The rear suspension arm of a small tracked vehicle leans on a spring damper, whose upper eye turns on a pin beside the hull. This part holds that pin to the hull's side.

- Hull side: 8 mm mild steel plate, part of a welded and painted hull that must stay watertight. Datum is its outer face.
- Damper eye: 21.6 mm wide, its middle 24 mm from the datum.
- Pin: alloy steel, 12 mm in the eye; its foot is 13 mm thick and 20 mm long, and is a press fit.
- The pin must stand square to the hull side after all welding is done.
- Load: 2.4 kN across the pin at the middle of the eye when the spring is fully pressed, with short blows above that.
- Two per vehicle, 200 a year.

The pin stands free at one end, so its foot needs a deep, stiff socket. The 8 mm plate is too thin for 20 mm of press fit. I turn a boss from S355, which welds well to the hull.

Its head is 24 mm thick and 13 mm long, so its face lies 0.2 mm off the damper's eye. A 17.7 mm pilot goes through an 18 mm hole in the plate and stands 4 mm out inside, which places the boss for welding and gives the socket its depth. The socket is 13 mm wide and 20 mm deep, and ends blind with 5 mm of steel behind it, so no water gets in along the pin.

The load acts 24 mm from the plate: 2.4 kN × 24 mm = 58 N m, or about 46 MPa in the head at the weld, without counting the pin. The socket is bored only on the welded hull, since welding would pull a finished one out of square.

CAD program (build123d, mm):

```python
"""Damper boss. Carries the pin of the rear damper's upper eye; z = 0 on the outer face of the 8 mm hull side. Its socket is blind, which keeps the hull tight."""

import math
from build123d import *

LEAD_IN = 0.5
HULL_HALF = 180
SKIN = 3
TUB_HALF = HULL_HALF - SKIN
TUB_SIDE = 8
TRACK_Y = 305
REAR_DAMPER_U = -104
WALL_U = TUB_HALF - TRACK_Y
EYE_HALF = 11
BOSS_SOCKET = (13, 20)
DAMPER_BOSS, BOSS_PILOT = (24, REAR_DAMPER_U - EYE_HALF - WALL_U), (18, TUB_SIDE + 4)  # diameter and length


def on_top(points, z):
    return [Location((*p, z)) for p in points]


def outline(points, plane=Plane.XY):
    face = Face(Wire.make_polygon([(*p, 0) for p in points]))
    return plane * (face if face.normal_at().Z > 0 else -face)


def turned(outside, inside=(), start=0, lead=LEAD_IN):
    """Half section of a turned piece. Steps are (diameter, to z), or (diameter, diameter, to z) for a cone; square outer corners get a lead-in."""
    def run(steps):
        points, z = [], start
        for *d, to in steps:
            points += [(d[0] / 2, z), (d[-1] / 2, to)]
            z = to
        return points
    raw = run(outside) + run(inside or [(0, outside[-1][-1])])[::-1]
    raw = [p for p, q in zip(raw, raw[1:] + raw[:1]) if math.dist(p, q) > 1e-6]
    points = []
    for before, p, after in zip(raw[-1:] + raw[:-1], raw, raw[1:] + raw[:1]):
        come, go = Vector(*p) - Vector(*before), Vector(*after) - Vector(*p)
        size = min(lead, 0.3 * come.length, 0.3 * go.length)
        if p[0] and size > 0.1 and come.normalized().cross(go.normalized()).Z > 0.999:
            points += [tuple(Vector(*p) - come.normalized() * size)[:2], tuple(Vector(*p) + go.normalized() * size)[:2]]
        else:
            points.append(p)
    return outline(points, Plane.XZ)


def cut(tool, places):
    with Locations(*places):
        add(tool, mode=Mode.SUBTRACT)


def hole(places, d, depth):
    """Holes that run along -z of each place."""
    cut(Solid.make_cylinder(d / 2, depth, Plane((0, 0, -depth))), places)


with BuildPart() as boss:
    revolve(turned([(BOSS_PILOT[0] - 0.3, 0), DAMPER_BOSS], start=-BOSS_PILOT[1]), Axis.Z)
    hole(on_top([(0, 0)], DAMPER_BOSS[1]), *BOSS_SOCKET)

result = boss.part
```
